This is the upper half of a clamp that holds four motor arms, each about 9 mm wide where it enters the clamp, broader inside it, and set at 33 degrees to the lateral axis, and it also carries the flight controller; every gram counts, and the shop can't cut carbon or glass laminate. From the frame's centre, X right and Y forward, M2 screws come up through the arms at (±13, ±3) and (±18.9, ±12.3) and need strong threads here, two more pass to posts at (±8.6, -18), and the controller's M2 screws stand at (0, 24), (±18, 6) and (0, -12), with play for a 25 mm square instead of 25.5, or on a 20 mm square about the centre. The camera, from y = 34 forward, and the video unit's cover, from y = -22 rearward, limit its length, a crash lifts one motor, 67.5 mm out, with 60 N, and 2,000 are made a year.

Screwed into a sandwich with the arms, the plate can be of a lighter material than they are. Phenolic laminate weighs half as much as aluminium, and our router cuts it without a mould. It is 2.5 mm thick; how it bears the 60 N knock is still to be tested.

A lobe follows each arm out to 28.3 mm from the centre, which shortens the arm's free length. Between the lobes the plate is cut back, but 1.8 mm of laminate stays beside the inner clamp holes.

Threads in phenolic would strip, so the eight clamp holes are 3 mm, for steel press nuts set from above. The screws then pull each nut's flange down onto the plate.

The controller holes are 2.7 mm. A 25 mm square moves each screw 0.35 mm inward, and that is just the play round an M2 shank. A narrow tongue carries the front one. The 20 mm pattern and the posts have 2.2 mm holes, and the centre has one of 7 mm.

The model, in CadQuery:

```python
"""Upper plate. Clamps the arm roots, and alone carries the controller screws."""

import math
import cadquery as cq

PLATE_T = 2.5  # as thick as the arms
CORNER_R = 1  # routed inside corners
M2_CLEAR = 2.2
PRESS_HOLE_D = 3
MIDDLE_POST = (8.6, -18)
ARM_ANGLE = 33
SHANK_HALF = 3.9
FLARE = [(23, 4.5, 2), (35, SHANK_HALF, 40)]
INNER_NUT = (13, 3)
OUTER_NUT_U = 22.5
FLANK_U, FLANK_V = 20.5, -7.9  # the clamp plates' edge, which leaves 1.8 of laminate beside the inner press nuts
LOBE = [(25.5, 3.3, 1.5), (28.8, 0, 1.2), (25.5, -3.3, 1.5)]  # clamp plates over each arm
CENTRE_HOLE_D = 7
STACK_Y, STACK_PITCH, STACK_HOLE_D = 6, 25.5, 2.7
SMALL_PITCH = 20  # about the frame's centre, 7.6 from the nearest press nuts, and through all three layers
STACK_R = STACK_PITCH / math.sqrt(2)
STACK_SCREWS = [(0, STACK_Y + STACK_R), (STACK_R, STACK_Y), (0, STACK_Y - STACK_R), (-STACK_R, STACK_Y)]
UPPER_NOSE = [(3.6, 27.4, 3), (3.6, 15, 2), (13.5, 13.6, 2)]
UPPER_TAIL = [(13, -15.4, 2), (11.6, -21.6, 2)]


def rounded(corners):
    """A sketch through the corners (x, y, radius)."""
    points = [corner[:2] for corner in corners]
    sketch = cq.Sketch().polygon([*points, points[0]])
    for x, y, radius in corners:
        sketch = sketch.reset().vertices(cq.selectors.NearestToPointSelector((x, y, 0))).fillet(radius)
    return sketch.reset()


def other_side(corners):
    return [(-x, *rest) for x, *rest in corners]


def both_sides(half):
    """The whole of an outline or hole pattern that is symmetric about Y."""
    return [*half, *other_side([corner for corner in reversed(half) if corner[0]])]


def across(corners):
    """The same corners across the X axis, in the order that carries an outline on."""
    return [(x, -y, *rest) for x, y, *rest in reversed(corners)]


def turned(corners, angle):
    cos, sin = math.cos(math.radians(angle)), math.sin(math.radians(angle))
    return [(x * cos - y * sin, x * sin + y * cos, *rest) for x, y, *rest in corners]


def square(pitch, y):
    return both_sides([(pitch / 2, y + pitch / 2), (pitch / 2, y - pitch / 2)])


FRONT_NUTS = [INNER_NUT, *turned([(OUTER_NUT_U, 0)], ARM_ANGLE)]
CLAMP_SCREWS = both_sides(FRONT_NUTS + across(FRONT_NUTS))
WAIST_X = -FLANK_V / math.sin(math.radians(ARM_ANGLE))
FRONT_LOBE = turned([*LOBE, (FLARE[0][0], -FLARE[0][1], 2), (FLANK_U, FLANK_V, 2)], ARM_ANGLE)
CLAMP = [*FRONT_LOBE, (WAIST_X, 0, CORNER_R), *across(FRONT_LOBE)]

result = (
    cq.Workplane("XY")
    .placeSketch(rounded(both_sides(UPPER_NOSE + CLAMP + UPPER_TAIL)))
    .extrude(PLATE_T)
    .faces(">Z")
    .workplane(origin=(0, 0, PLATE_T))
    .hole(CENTRE_HOLE_D)
    .pushPoints(CLAMP_SCREWS)
    .hole(PRESS_HOLE_D)
    .pushPoints(STACK_SCREWS)
    .hole(STACK_HOLE_D)
    .pushPoints([*both_sides([MIDDLE_POST]), *square(SMALL_PITCH, 0)])
    .hole(M2_CLEAR)
)
```
